A welded box boom, 404 mm wide and 420 mm high inside, with walls of 8 and 12 mm, carries a 500 kg robot arm under its floor and must keep its square shape when the arm swings and twists it. Three of these parts stand across the box, 875, 1,120 and 1,365 mm from its root, the last one 230 mm short of the arm's axis; seven cables and hoses up to 19 mm thick run lengthwise through the first two places, within 100 mm either side of the middle and up to 80 mm below mid-height, and welds run along the inner corners. Sixty are needed a year.

A box of thin plate loses stiffness when its section leans into a diamond, and a plate across it prevents that. I cut it from 8 mm S355, the same as the boom's thinner walls, to the full 404 x 420 mm, so it can be welded to the sides and the floor.

A full plate would carry the shear evenly, its middle included, but the cables need a way through, so it is opened to 240 x 260 mm. The cables pass with 20 mm to spare at each side and 50 below. The frame that remains is about 80 mm wide all round. It resists the lean by bending in its own plane, where each leg is still some 30 times as stiff as the 245 mm of 8 mm wall between two plates (8 x 80³ / 12 = 341,000 mm⁴ against 245 x 8³ / 12 = 10,500 mm⁴). The opening has 50 mm corner radii, since a leaning box bends the frame most at its corners.

The outer corners are cut off by 15 mm. Without that, the plate would sit on the welds along the box's inner corners. It needs no machining after the laser.

CAD program (CadQuery, mm):

```python
"""Boom diaphragm."""

import cadquery as cq

DIAPHRAGM_CLIP = 15
BOOM_W = 420
BOOM_H = 440
BOOM_WALL = 8
BOOM_FLOOR_T = 12
BOOM_DIAPHRAGM_OPENING = (240, 260, 50)

opening_w, opening_h, opening_r = BOOM_DIAPHRAGM_OPENING

opening = (
    cq.Workplane("XY")
    .rect(opening_w, opening_h)
    .extrude(BOOM_WALL)
    .edges("|Z")
    .fillet(opening_r)
)

result = (
    cq.Workplane("XY")
    .rect(BOOM_W - 2 * BOOM_WALL, BOOM_H - BOOM_WALL - BOOM_FLOOR_T)
    .extrude(BOOM_WALL)
    .edges("|Z")
    .chamfer(DIAPHRAGM_CLIP)
    .cut(opening)
)
```
